On each outer pole, one pin joins the crank to two things: the rod that drives the contact and the eye of an opening spring. We need 1,200 pins a year.

Along the pin, from the outer face of the first crank plate:
- crank plates at 0 to 8 mm and 30 to 38 mm, with reamed 16 mm holes
- rod eye at 9 to 29 mm
- spring eye at 39 to 59 mm, outside the fork

Both eyes have slots 16 mm high, in which the pin slides about 1 mm sideways at every stroke. The rod presses with 4,000 N when closed, and jerks with an estimated 27 kN on opening. The spring eye pulls with 1,900 N. Life is 10,000 operations with grease, in a room that sees some condensation. The pin goes in after everything else is in place, and must come out again when a pole is exchanged.

Sliding in two slots under load asks for a hard surface, and the jerk for a tough core. Case-hardened 16MnCr5 has both. The pin is turned from bar and its 15.95 mm shank is ground, which gives 0.05 mm of play in the 16 mm holes.

The jerk bends it most, in the middle of the fork. With 13.5 kN at each plate and the load spread over the eye, the moment is 13,500 x (15 - 5) = 135,000 Nmm. Divided by 398 mm³ that is about 340 MPa, for an instant. The overhung spring eye adds little: 1,900 x 11 / 398 = 53 MPa at the plate's face.

A 22 mm head, 3 mm thick, stops the pin at one end. At the other a 12 mm groove takes a spring clip, so the pin can be drawn without damage. The groove starts at 59.3 mm, just past the last eye, where nothing bends it. An undercut beneath the head lets the grinding wheel run out.

The model, in build123d:

```python
"""Crank pin."""

import math
from build123d import *

def polar(centre, radius, angle):
    return (centre[0] + radius * math.cos(math.radians(angle)), centre[1] + radius * math.sin(math.radians(angle)))


def heading(a, b):
    return math.degrees(math.atan2(b[1] - a[1], b[0] - a[0]))


RUNNING = 0.05
UNDERCUT = (3, 0.65, 1.8, 0.6)  # at a ground shoulder: width, depth, ramp, radius
LEVER = 8
LEVER_Y = 15
PIN_D = 16
EYE = (32, 20, 42)
FORK = 2 * LEVER_Y + LEVER
OPENING_OFFSET = 30
LONG_GRIP = FORK / 2 + OPENING_OFFSET + EYE[1] / 2
CLIP_GROOVE = 12
CLIP = 1.3


def deflection(a, b, c):
    return (heading(b, c) - heading(a, b) + 180) % 360 - 180


def outline(corners, plane=Plane.XY):
    """A closed outline through corners (u, v) or (u, v, radius)."""
    ends = []
    for a, b, c in zip([corners[-1], *corners], corners, [*corners[1:], corners[0]]):
        radius, turn = (b[2] if len(b) > 2 else 0), deflection(a, b, c)
        back = radius * math.tan(math.radians(abs(turn) / 2))
        ends.append((polar(b, back, heading(b, a)), polar(b, back, heading(b, c)), -math.copysign(radius, turn)))
    with BuildSketch(plane) as sketch:
        with BuildLine():
            for (start, end, radius), following in zip(ends, [*ends[1:], ends[0]]):
                if radius:
                    RadiusArc(start, end, radius)
                if math.dist(end, following[0]) > 1e-6:
                    Line(end, following[0])
        make_face()
    return sketch.sketch


def stepped(start, *steps, bore=0, edge=0, mouth=0, ground=None, plane=Plane.XZ):
    """Half section of a turned piece from z = start through steps (diameter, up to z).

    edge chamfers both ends, mouth both ends of the bore; the diameter ground has an undercut at each of its shoulders.
    """
    def corners(d, z, beside, way):
        wide, deep, ramp, radius = UNDERCUT
        return [(d / 2 - deep, z, radius), (d / 2 - deep, z + way * (wide - ramp)), (d / 2, z + way * wide)][::way] if d == ground and beside > d else [(d / 2, z)]

    points, z, r, sizes = [], start, bore / 2, [0, *[d for d, _ in steps], 0]
    for (d, to), before, after in zip(steps, sizes, sizes[2:]):
        points, z = [*points, *corners(d, z, before, 1), *corners(d, to, after, -1)], to
    if edge:
        (r0, _), (r1, _) = points[0], points[-1]
        points = [(r0 - edge, start), (r0, start + edge), *points[1:-1], (r1, z - edge), (r1 - edge, z)]
    return outline([(r + mouth, start), *points, (r + mouth, z), *([(r, z - mouth), (r, start + mouth)] if mouth else [])], plane)


grip = LONG_GRIP
head = 22
ground = PIN_D - RUNNING

d, groove = PIN_D - RUNNING, grip + 0.3
with BuildPart() as part:
    revolve(stepped(-3, (head, 0), (d, groove), (CLIP_GROOVE, groove + CLIP + 0.2), (d, grip + 5), edge=1, ground=ground))

result = part.part
```
